- Part under a robot's roof that carries the neck's bearing housing and the servo beside it.
- Datum: its underside z = 0; x from the torso's middle, y from its front.
- Rests on wall ledges from x = ±80 outward, with M3 threads at x = ±86, y = 28 and 90. Walls are 190 apart.
- Neck axis at (0, 52): a bearing 32 across stands up to z = 2. Its housing hangs below on three M3 screws on a 41 mm circle.
- Servo axis at (40, 52): a 20.5 mm horn comes up through the plate. Four M2.5 screws at x = 29 and 51, y = 44 and 84.
- Gears 42 across turn on both axes from z = 6 upward.
- A 5 mm pin hangs from the servo's gear at a radius of 14.5. It must stop 50° to each side of a line 4.5° past +y, toward -x.
- Roof posts, 4.2 mm, at (±87, 46).
- Load: 20 N on the screen, 110 mm above.

Everything bolts to one level, so a flat laser-cut plate does the job, and only the servo's holes are drilled afterwards. One plate also carries both gears, and the play in its screw holes lets their mesh be set at 40 mm between the axes.

The gears set the thickness. Screw heads of 1.65 mm stand under them, so 3 mm of 6061 leaves 1.35 mm free.

The plate is 189 x 78. The neck's hole is 32.3, clear of the bearing, because the housing holds it. The horn's hole is 21. A curved slot 5.6 wide, open toward that hole, lets the pin swing and stops it at its ends, so the stop needs no further piece.

A window of 44 x 56 lightens the free side. It leaves two strips 11 wide, the weakest place. The 20 N push gives 2.2 N m. Over screws 62 apart that is 18 N each, and 18 × 54 / (11 × 3² / 6) = 59 MPa, well under the alloy's 240.

The part in CadQuery (millimetres):

```python
"""Neck deck."""

import math
import cadquery as cq

SIDES = (-1, 1)
PLATE = 3
CLEAR = {2: 2.4, 2.5: 2.9, 3: 3.4, 4: 4.5, 5: 5.5}  # ISO 273 medium clearance holes
STANDOFF_HOLE = 4.2
BEARINGS = {"608": (8, 22, 7), "6801": (12, 21, 5), "6804": (20, 32, 7)}  # ISO 15: bore, outside, width
WALL_X = 95
WALL_LEDGE = (80, 20, 98)
SERVO_HOLES = [(u, v) for u in (-8, 32) for v in (-11, 11)]
HORN_D = 20.5
AXIS_Y = 52
HOUSING_PCD = 41
ROOF_SCREW = (87, 46)
NECK_DECK_SCREW = (86, (28, 90))
GEAR_M = 1
GEAR_Z = 40
YAW_RANGE = 45
YAW_STOP_R = 14.5
YAW_STOP_PIN = (5, 10)


def polar(r, angle):
    return r * math.cos(math.radians(angle)), r * math.sin(math.radians(angle))


def circle(pcd, count, start=0):
    return [polar(pcd / 2, start + 360 * k / count) for k in range(count)]


HOUSING_HOLES = circle(HOUSING_PCD, 3, 60)
NECK_SCREWS = [(u, AXIS_Y + v) for u, v in HOUSING_HOLES]
YAW_SERVO_X, HALF_TOOTH = GEAR_M * GEAR_Z, 180 / GEAR_Z
YAW_SERVO_HOLES = [(YAW_SERVO_X + v, AXIS_Y + u) for u, v in SERVO_HOLES]
YAW_STOP_ARC = (90 + HALF_TOOTH - YAW_RANGE - 5, 2 * YAW_RANGE + 10)


def rounded_plate(x, y, length, width, radius):
    return (
        cq.Workplane("XY")
        .center(x, y)
        .rect(length, width)
        .extrude(PLATE)
        .edges("|Z")
        .fillet(radius)
    )


def arc_slot(r, wide):
    start, end = YAW_STOP_ARC[0], sum(YAW_STOP_ARC)
    middle = (start + end) / 2
    inner, outer = r - wide / 2, r + wide / 2

    def tip(angle, way):
        (x, y), (dx, dy) = polar(r, angle), polar(wide / 2, angle + way * 90)
        return x + dx, y + dy

    return (
        cq.Workplane("XY", origin=(YAW_SERVO_X, AXIS_Y, 0))
        .moveTo(*polar(outer, start))
        .threePointArc(polar(outer, middle), polar(outer, end))
        .threePointArc(tip(end, 1), polar(inner, end))
        .threePointArc(polar(inner, middle), polar(inner, start))
        .threePointArc(tip(start, -1), polar(outer, start))
        .close()
        .extrude(PLATE)
    )


def make_neck_deck():
    middle_y = sum(WALL_LEDGE[1:]) / 2
    deck = rounded_plate(0, middle_y, 2 * WALL_X - 1, WALL_LEDGE[2] - WALL_LEDGE[1], 3)
    deck = deck.cut(rounded_plate(-54, middle_y, 44, 56, 8))
    for r, wide in ((YAW_STOP_R, YAW_STOP_PIN[0] + 0.6), (HORN_D / 2 + 1, 3)):  # the stop pin's slot, open toward the horn
        deck = deck.cut(arc_slot(r, wide))
    return (
        deck.faces(">Z")
        .workplane(origin=(0, 0, PLATE))
        .pushPoints([(0, AXIS_Y)])
        .hole(BEARINGS["6804"][1] + 0.3)
        .pushPoints([(YAW_SERVO_X, AXIS_Y)])
        .hole(HORN_D + 0.5)
        .pushPoints(NECK_SCREWS + [(s * NECK_DECK_SCREW[0], y) for s in SIDES for y in NECK_DECK_SCREW[1]])
        .hole(CLEAR[3])
        .pushPoints(YAW_SERVO_HOLES)
        .hole(CLEAR[2.5])
        .pushPoints([(s * ROOF_SCREW[0], ROOF_SCREW[1]) for s in SIDES])
        .hole(STANDOFF_HOLE)
    )


result = make_neck_deck()
```
